Two equal cheeks, 28 apart, carry the tilting drawbar of a tug that tows 1000 kg. Positions are given as distance behind the drive axle, then height above the ground.

- Front: the upright face of a steel base plate at 96, from 32 to 240 high.
- Pivot: a 12 mm shoulder screw at (230, 184), through both cheeks.
- Between the cheeks: two stop blocks 6 thick, one at 115 to 135, height 219 to 225; the other at 117 to 137, height 125 to 135.
- Right cheek only: a switch with a 12 mm nose at (142, 189) and M4 screws 17 before and behind it; no room for nuts inside.

The train pushes with 600 N. It also pushes sideways with 190 N on the drawbar, 265 behind the pivot. The drawbar must tilt freely. Indoor use, 160 cheeks a year.

The side force sets the load: 190 × 0.265 = 50 N m, which the cheeks take as a pair, 34 between their middles. That puts 1.5 kN into one of them, and half the push adds 0.3. In the pivot hole this makes 1,800 / (12 × 6) = 25 MPa, so 6 mm S235 is ample. It also gives the M4 screws 6 mm of thread.

The outline is a tapering plate. It is 121 high at the base, for a long weld and to cover both stop blocks, and 44 high at its end, 22 beyond the pivot, with 18 mm corners. Laser cutting makes it without a tool.

Both cheeks get the switch's 12.5 hole and threads, though only one uses them; one part number then serves both sides. The pivot hole is reamed to 12 through both cheeks after welding, because weld shrinkage would put finished holes out of line. Zinc plating follows.

CAD program (FreeCAD, mm):

```python
"""Hitch cheek."""

import FreeCAD as App
import Part
from FreeCAD import Vector

LEFT = Vector(0, -1, 0)
RIGHT = Vector(0, 1, 0)
TAIL_PLATE_X = 88
HITCH_Z = 184
PIVOT_X = 230
PIVOT_D = 12
BASE_T = 8
BASE_FACE = TAIL_PLATE_X + BASE_T
CHEEK_T = 6
CHEEK_Z = (112, 233)
CHEEK_R = 22
STOP_X, STOP_W = 115, 20
SWITCH_X = 142
SWITCH_Z = HITCH_Z + 5
SWITCH_D = 12
SWITCH_SCREWS = (-17, 17)

CHEEK_BORES = [(PIVOT_D, Vector(PIVOT_X, -CHEEK_T / 2, HITCH_Z), RIGHT, CHEEK_T)]
SWITCH_BORES = [(4, Vector(SWITCH_X + x, CHEEK_T / 2, SWITCH_Z), LEFT, CHEEK_T) for x in SWITCH_SCREWS]


def drill(shape, bores):
    for d, at, along, depth in bores:
        shape = shape.cut(Part.makeCylinder(d / 2, depth, at, along))
    return shape


low, high = CHEEK_Z
nose = PIVOT_X + CHEEK_R
side = [
    (BASE_FACE, low),
    (nose, HITCH_Z - CHEEK_R),
    (nose, HITCH_Z + CHEEK_R),
    (STOP_X + STOP_W + 10, high),
    (BASE_FACE, high),
]
points = [Vector(x, -CHEEK_T / 2, z) for x, z in side]
cheek = Part.Face(Part.makePolygon(points + points[:1])).extrude(Vector(0, CHEEK_T, 0))
nose_edges = [
    e for e in cheek.Edges
    if abs(e.CenterOfMass.x - nose) < 0.001 and abs(e.CenterOfMass.y) < 0.001 and abs(e.Length - CHEEK_T) < 0.001
]
cheek = cheek.makeFillet(18, nose_edges)
cheek = cheek.cut(Part.makeCylinder(SWITCH_D / 2 + 0.25, CHEEK_T, Vector(SWITCH_X, -CHEEK_T / 2, SWITCH_Z), RIGHT))
cheek = drill(cheek, CHEEK_BORES + SWITCH_BORES)

result = cheek
Part.show(result)
```
